- Takes 250 A from two braids to a load terminal and warms a bimetal on the way; about 110 °C is wanted.
- Datum: breaker's middle, distances toward the load end; heights from the panel (mm).
- Terminal: lug face at height 24, M8 bolt at 72, 12 N m, in a 25.3 wide bay with a 23 wide neck. An M3 screw from below at 61.5 holds it.
- A fibre plate stands on the terminal from 59 to 60.5.
- Foot: on the floor at height 4. Braids 7 wide, with 5 between them, end at 20. An M4 screw from below at 36.5 holds it.
- Bimetal: 13 wide, flat on an upright face at 42, from height 10.5 upward. A 3 mm rivet at height 14.5 also holds a magnet yoke behind, 14 wide inside.
- Ceiling at height 63.
- Cable pull must not move the bimetal.
- Yearly need: 300,000.

One copper strip, 3 thick, does the whole path, so there is no joint between terminal and braids. A progressive die pierces, notches and bends it. The edges of the M4 and M3 holes lie only 1 and 1.5 from a bend, which would pull them oval, so these two are drilled after bending; then it is tapped and silver plated. The inner bend radius is 2.5, above 0.8 of the thickness.

The strip is 22 wide at the terminal but only 11 beside the bimetal, where it should run warm and must pass inside the yoke. It rises to height 46 and comes down again, which puts a long hot face along the bimetal. The narrow part is about 79 long: 42 µΩ cold, 57 µΩ at 110 °C, so 250² x 57 µΩ = 3.6 W.

The foot widens to 19 for both braids. Tapped holes at foot and terminal fix both ends, so cable pull goes into the base. The M4 hole leaves 7 x 3 = 21 mm², a short hot spot of 12 A/mm².

The model, in CadQuery:

```python
"""Heater, drawn from the brief's datum, but y runs toward the line end, so the part lies at negative y."""

import cadquery as cq

TERMINAL_Y = 72
FLOOR = 4
TERMINAL_Z, TERMINAL_W, TERMINAL_END, BOLT_HOLE = 24, 22, 81, 8.5  # M8 terminals for lugs with an 8.4 hole
LOAD_T = 3
LOAD_R = 2.5
STRAP_SCREW_D = 3
STRAP_SCREW_Y = 61.5
FOOT_SCREW_D = 4
FOOT_SCREW_Y = 36.5
ARM_T = 5
HEATER_W, HEATER_Y, RISER_Y, HEATER_TOP, FOOT_END = 11, -42, -56, 46, -20
BRAID_W = 7
HEATER_RIVET_Z = 14.5

# the bends of the strip, as (y, z) of their sharp corners
inner_corners = [
    (RISER_Y, TERMINAL_Z),
    (RISER_Y + LOAD_T, HEATER_TOP - LOAD_T),
    (HEATER_Y - LOAD_T, HEATER_TOP - LOAD_T),
    (HEATER_Y, FLOOR + LOAD_T),
]
outer_corners = [
    (RISER_Y + LOAD_T, TERMINAL_Z - LOAD_T),
    (RISER_Y, HEATER_TOP),
    (HEATER_Y, HEATER_TOP),
    (HEATER_Y - LOAD_T, FLOOR),
]


def at_corners(corners):
    """A test for the edges that run through the given (y, z) corners."""
    return lambda e: any(
        abs(e.Center().y - y) < 0.01 and abs(e.Center().z - z) < 0.01 for y, z in corners
    )


heater = (
    cq.Workplane("YZ")
    .polyline([
        (-TERMINAL_END, TERMINAL_Z),
        inner_corners[0],
        outer_corners[1],
        outer_corners[2],
        inner_corners[3],
        (FOOT_END, FLOOR + LOAD_T),
        (FOOT_END, FLOOR),
        outer_corners[3],
        inner_corners[2],
        inner_corners[1],
        outer_corners[0],
        (-TERMINAL_END, TERMINAL_Z - LOAD_T),
    ])
    .close()
    .extrude(TERMINAL_W / 2, both=True)
)
heater = heater.edges("|X").filter(at_corners(inner_corners)).fillet(LOAD_R)
heater = heater.edges("|X").filter(at_corners(outer_corners)).fillet(LOAD_R + LOAD_T)

# narrow where it heats, wide at the terminal and under the braids
terminal = (
    cq.Workplane(origin=(0, -TERMINAL_END, 0))
    .box(TERMINAL_W, TERMINAL_END + RISER_Y - LOAD_R - 0.5, HEATER_TOP, centered=(True, False, False))
    .edges("|Z")
    .fillet(2)
)
foot = (
    cq.Workplane(origin=(0, FOOT_END - 14, 0))
    .box(ARM_T + 2 * BRAID_W, 14, HEATER_TOP, centered=(True, False, False))
    .edges("|Z")
    .fillet(2)
)
plan = (
    cq.Workplane(origin=(0, -TERMINAL_END, 0))
    .box(HEATER_W, TERMINAL_END + FOOT_END, HEATER_TOP, centered=(True, False, False))
    .union(terminal)
    .union(foot)
)
heater = heater.intersect(plan)

terminal_top = cq.Workplane(origin=(0, 0, TERMINAL_Z))
foot_top = cq.Workplane(origin=(0, 0, FLOOR + LOAD_T))
heater = (
    heater.copyWorkplane(terminal_top)
    .pushPoints([(0, -TERMINAL_Y)])
    .hole(BOLT_HOLE, LOAD_T)
    .copyWorkplane(terminal_top)
    .pushPoints([(0, -STRAP_SCREW_Y)])
    .hole(STRAP_SCREW_D, LOAD_T)  # M3
    .copyWorkplane(foot_top)
    .pushPoints([(0, -FOOT_SCREW_Y)])
    .hole(FOOT_SCREW_D, LOAD_T)  # M4
)
rivet = cq.Workplane("XZ").center(0, HEATER_RIVET_Z).circle(1.55).extrude(TERMINAL_END)

result = heater.cut(rivet)
```
